A lift-off dome on a drone must find its seat when a hand sets it down up to 2 degrees out of turn, and this part steers it from inside; two serve each dome, 200 a year. Measured from the dome's axis and the top of the 1 mm thick hatch rim (z = 0), the rim has two 14 mm notches at 134.5 mm radius, 16 degrees either side of the part's middle, a flat ring on the dome has 13.8 mm holes over them at z = 2 to 2.8, and the dome's inside is a sphere of 223.7 mm radius centred at z = -163.7. Two M2.5 screws, 9 mm apart, come through the dome square to its surface at 135 mm radius; they also hold an outside catch that carries 9 N of seal pressure.

The pins and the band would draw straight from a mould, but the two screw holes lean 37 degrees from the pins and would need slides, so at 200 a year the part is printed in PA12.

Two degrees at 134.5 mm is 4.7 mm of error. Each pin ends in a 45 degree cone with a 3 mm tip, which enters a 14 mm notch from up to 5.5 mm off. The cone reaches its full 13.4 mm at the rim's underside, so the seated pin stands in the notch through the rim's thickness, with 0.3 mm of play to the notch's edge. In the ring's holes it leaves 0.2 mm all round for adhesive.

A 1.5 mm band follows the dome and joins the pins, which fixes their spacing. The catch's two screws pass through it in 2.8 mm holes, so the band also backs the thin dome there. The pins are hollow with 1.5 mm walls, open towards the dome.

CAD program (OpenSCAD, mm):

```openscad
// Dome guide, with z up the dome's axis. The top of the hatch rim, z = 0 in the brief, is at z = RIM_Z here.

$fn = 96;

RIM_Z = 30.5;
SHELL = 1;
DOME_R = 149;
DOME_Z = 32.5;
DOME_H = 59;
DOME_SKIRT = 2.5;
DOME_WALL = 1;
GUIDE_AT = 134.5;
GUIDE_TURN = 16;
GUIDE_D = 13.4;
GUIDE_TIP = 24.3;
GUIDE_T = 1.5;
// the outside catch's pad: thickness, degrees between screws
FITTING_T = 3.5;
FITTING_PITCH = 3.8;
DOME_RISE = 53;
M25_HOLE = 2.8;

DOME_SPHERE = (pow(DOME_R, 2) + pow(DOME_H - DOME_SKIRT, 2)) / (2 * (DOME_H - DOME_SKIRT));
DOME_CENTRE = [0, DOME_Z + DOME_H - DOME_SPHERE];

inside = -DOME_WALL - 0.02;
waist = RIM_Z - SHELL;

function polar(r, angle) = [r * cos(angle), r * sin(angle)];

// Radius and height of the point that lies lift over the dome, where its normal rises by that angle.
function on_arc(rise, lift = 0) = DOME_CENTRE + polar(DOME_SPHERE + lift, rise);

// Puts the children at that point, with z along the normal.
module on_skin(rise, turn) {
    p = on_arc(rise);
    rotate([0, 0, turn])
        translate([p[0], 0, p[1]])
            rotate([0, 90 - rise, 0])
                children();
}

module screw_pair(rise, turn) {
    for (k = [-1, 1])
        on_skin(rise, turn + k * FITTING_PITCH / 2)
            children();
}

module at_guides() {
    for (turn = [-GUIDE_TURN, GUIDE_TURN])
        translate(polar(GUIDE_AT, turn))
            children();
}

// A band that follows the dome, between two lifts and arc degrees wide.
module pad(low, high, lifts, arc) {
    steps = ceil((high - low) / 0.5);
    rotate([0, 0, -arc / 2])
        rotate_extrude(angle = arc, $fn = 360)
            polygon(concat(
                [for (i = [0 : steps]) on_arc(low + (high - low) * i / steps, lifts[0])],
                [for (i = [steps : -1 : 0]) on_arc(low + (high - low) * i / steps, lifts[1])]
            ));
}

module pin() {
    rotate_extrude()
        polygon([
            [0, GUIDE_TIP],
            [GUIDE_D / 2 - (waist - GUIDE_TIP), GUIDE_TIP],
            [GUIDE_D / 2, waist],
            [GUIDE_D / 2, DOME_Z + DOME_H],
            [0, DOME_Z + DOME_H]
        ]);
}

// backs the outside catch, under the same two screws
module guide() {
    difference() {
        intersection() {
            union() {
                pad(50.8, 55.6, [inside + 1, inside - GUIDE_T], 2 * GUIDE_TURN);
                at_guides() pin();
            }
            // the room under the dome's inner skin, around the guide
            pad(45, 60, [inside, -DOME_H], 2 * GUIDE_TURN + 8);
        }
        at_guides()
            translate([0, 0, waist])
                cylinder(h = DOME_H, r = GUIDE_D / 2 - GUIDE_T);
        screw_pair(DOME_RISE, 0)
            cylinder(h = 3 * FITTING_T, d = M25_HOLE, center = true);
    }
}

guide();
```
